- Job: level seat between a machine's welded base and its heavy bed plate, along the front or rear edge. It also closes the gap there, so that dust stays out of the cabinet below.
- Datum: top face of the frame tube, z = 0, with x = 0 at mid-length.
- Below: mild-steel tube, 60 wide, corners rounded to 6.
- Above: flat underside of the bed at z = 10.
- At both ends: matching seats 50 wide, with their inner faces at x = ±380. They carry all the bed's screws.
- Load: bed and machine, about 5.3 kN, shared by four such seats.
- The frame may be up to 1.5 out of flat after welding; the four seats must end in one plane.
- Indoors, painted frame. 80 a year.

The seat needs flatness and a closed joint, hardly strength: even on one pad alone, 5.3 kN over 760 × 50 mm is only 0.14 MPa.

I saw it from mild-steel flat bar, which welds readily to the tube. At 760 mm it fills the space between the neighbouring seats, so the four make a closed ring. The 50 mm width matches theirs and leaves most of the tube's rounded corners free for the weld.

No single pad can be finished beforehand, because welding moves the frame. The bar therefore starts 12 mm thick. After welding and stress relief, all four pads are milled together to one plane, nominally 10 mm up, and the 2 mm allowance covers the 1.5 mm of distortion. The bed's screws pass elsewhere, so this pad stays a plain bar without holes.

CAD program (build123d, mm):

```python
"""Cross pad."""

from build123d import *

TUBE = 60
NECK_W = 870
PAD_W = 50
PAD_T = 10
NECK_X = (NECK_W - TUBE) / 2


def span(size, middle=0):
    return middle - size / 2, middle + size / 2


def block(x, y, z, mode=Mode.ADD):
    """A box between two values on each axis."""
    with Locations((min(x), min(y), min(z))):
        Box(*(abs(b - a) for a, b in (x, y, z)), align=Align.MIN, mode=mode)


with BuildPart() as part:
    block(span(2 * NECK_X - PAD_W), span(PAD_W), (0, PAD_T))

result = part.part
```
